We need the lug under the scooter's nose that carries an action camera. Datum: the middle of the camera screw's axis, which runs across the scooter; up is into the hull.

- Camera: two 3 mm fingers, 6.2 between centres, in 3.2 slots, and an M5 screw. The screw runs into a bought M5 dome nut, 8 across flats, which must stay on the scooter.
- Hull: a window 25.3 by 20.3 at 30.5 up, centred over the datum, closing 0.7 degrees a side downward. The outer skin crosses it 15.5 up and falls 22 degrees toward the rear.
- Inside the hull, two bosses with 2.45 pilot holes end 30.5 up, 17.5 to each side and 7 to the rear.
- Over the bosses, a foam float comes down with the hull's cover. Its pocket for the lug ends 13.7 to the rear, at 30.5 up.

People will lift the 3.5 kg scooter by this lug: 34 N at the screw, from any side. Sun and salt water. 20,000 a year.

The lug goes in from inside the hull, so a pull on the camera presses its 43 by 24 flange onto the two bosses. The pull acts 7 in front of them, so the screws only keep the flange from tilting, with about 20 N each. A 25 by 20 plug fills the window with 0.15 play a side, and its face is cut to the 22 degree slope.

The flange's rear edge lies 13 behind the datum and clears the foam float by 0.7. A flange 26 deep, with the same front edge, would reach 15 to the rear and so run 1.3 into the float, which would keep the hull's cover from seating.

Three 3 mm prongs, 15 wide, take the camera's fingers. Sideways, 34 N × 8.5 mm over three prongs of 22.5 mm³ gives 4 MPa, which is little for ASA. I choose ASA because it stands sun and salt water.

The plug is cored from above to walls of 2.2 and a floor of 2.6, and a deeper pocket runs into the root of the prongs, so no thick lump sinks. The dome nut is bonded into a hexagon 3 deep in a boss on one outer prong.

It is injection moulded, parted under the flange. One slide forms the nut's boss and the cross hole.

The part in build123d (millimetres):

```python
"""Camera lug, drawn in its place on the scooter: the brief's datum lies at (0, -112, 124), z points up and y to the rear."""

import math
from build123d import *

UP = (0, 0, 1)
CLEAR_D = 3.4
SEAT_T = 2.4
DRAFT = 0.7
RIB_DRAFT = 0.55
GLUE_GAP = 0.1
MOUNT_Y, MOUNT_Z, MOUNT_R = -112, 124, 7.5
MOUNT_PRONG, MOUNT_SLOT, MOUNT_HOLE = 3, 3.2, 5.3  # three prongs, which take an action camera's two fingers and its M5 screw
MOUNT_FACE, MOUNT_SLOPE = 139.5, 22
MOUNT_PLUG, MOUNT_TOP, MOUNT_SCREWS = (25, 20), 154.5, [(-17.5, -105), (17.5, -105)]


def cone(at, d0, d1, length, way=UP):
    plane = Plane(origin=at, z_dir=way)
    return Solid.make_cylinder(d0 / 2, length, plane) if d0 == d1 else Solid.make_cone(d0 / 2, d1 / 2, length, plane)


def post(at, d, length, way=UP, draft=DRAFT):
    """A boss or a core pin: d across at its root, and drafted."""
    return cone(at, d, d - 2 * length * math.tan(math.radians(draft)), length, way)


def block(at, width, depth, height, r=0, draft=DRAFT, plane=Plane.XY):
    """A rib, pad or pocket that stands on at (hangs, if height is negative), and is drafted."""
    with BuildPart() as part:
        with BuildSketch(Plane(origin=at, x_dir=plane.x_dir, z_dir=plane.z_dir * math.copysign(1, height))):
            RectangleRounded(width, depth, r) if r else Rectangle(width, depth)
        extrude(amount=abs(height), taper=draft)
    return part.part.solid()


def along_y(outline, y0, y1):
    """An outline of (x, z) corners, drawn from y0 to y1."""
    return Solid.extrude(Face(Wire.make_polygon([(x, y0, z) for x, z in outline])), (0, y1 - y0, 0))


def mount_plug(play=0):
    return block((0, MOUNT_Y, MOUNT_TOP), MOUNT_PLUG[0] + 2 * play, MOUNT_PLUG[1] + 2 * play, MOUNT_Z + 1 - MOUNT_TOP, 2)


def mount_face(lift=0):
    """All below the camera lug's plate, which lies in the slope of the chin."""
    roof = [(-40, 90), (40, 90), (40, MOUNT_FACE + 1.5 + lift), (0, MOUNT_FACE + lift), (-40, MOUNT_FACE + 1.5 + lift)]
    return along_y(roof, MOUNT_Y - 30, MOUNT_Y + 30).rotate(Axis((0, MOUNT_Y, MOUNT_FACE), (1, 0, 0)), -MOUNT_SLOPE)


width = 3 * MOUNT_PRONG + 2 * MOUNT_SLOT
with BuildPart() as prongs:
    with BuildSketch(Plane.YZ):
        with Locations((MOUNT_Y, MOUNT_Z)):
            Circle(MOUNT_R)
            Polygon((-MOUNT_R, 0), (MOUNT_R, 0), (MOUNT_R + 0.3, 22), (-MOUNT_R - 0.3, 22), align=None)
    extrude(amount=width, both=True)
    add(block((0, MOUNT_Y, MOUNT_Z + 22), width + 0.4, 30, -32, draft=RIB_DRAFT), mode=Mode.INTERSECT)
with BuildPart() as lug:
    add([prongs.part, mount_plug().cut(mount_face())])
    add(block((0, MOUNT_Y + 1, MOUNT_TOP), 43, 24, SEAT_T, 9))  # the flange, whose rear edge stays clear of the foam float
    add([block((side * (MOUNT_PRONG + MOUNT_SLOT) / 2, MOUNT_Y, MOUNT_Z - 8), MOUNT_SLOT + 0.15, 20, 16.5, draft=RIB_DRAFT) for side in (1, -1)],
        mode=Mode.SUBTRACT)
    add([block((0, MOUNT_Y, MOUNT_TOP + 3), 20.6, 15.6, -28.5, 1).cut(mount_face(2.6)),
         block((0, MOUNT_Y, MOUNT_TOP), 11, 10.6, MOUNT_Z + 11 - MOUNT_TOP, 1)], mode=Mode.SUBTRACT)
    add(post((0.5 - width / 2, MOUNT_Y, MOUNT_Z), 12.8, 3.8, (-1, 0, 0), 2))
    with BuildSketch(Plane.YZ.offset(-width / 2 - 0.3)):
        with Locations((MOUNT_Y, MOUNT_Z)):
            RegularPolygon(4 + GLUE_GAP, 6, major_radius=False)
    extrude(amount=-5, mode=Mode.SUBTRACT)
    with Locations(Plane.YZ * Pos(MOUNT_Y, MOUNT_Z)):
        Hole(MOUNT_HOLE / 2)
    with Locations(*[(x, y, MOUNT_TOP) for x, y in MOUNT_SCREWS]):
        Hole(CLEAR_D / 2, SEAT_T + 1)

result = lug.part
```
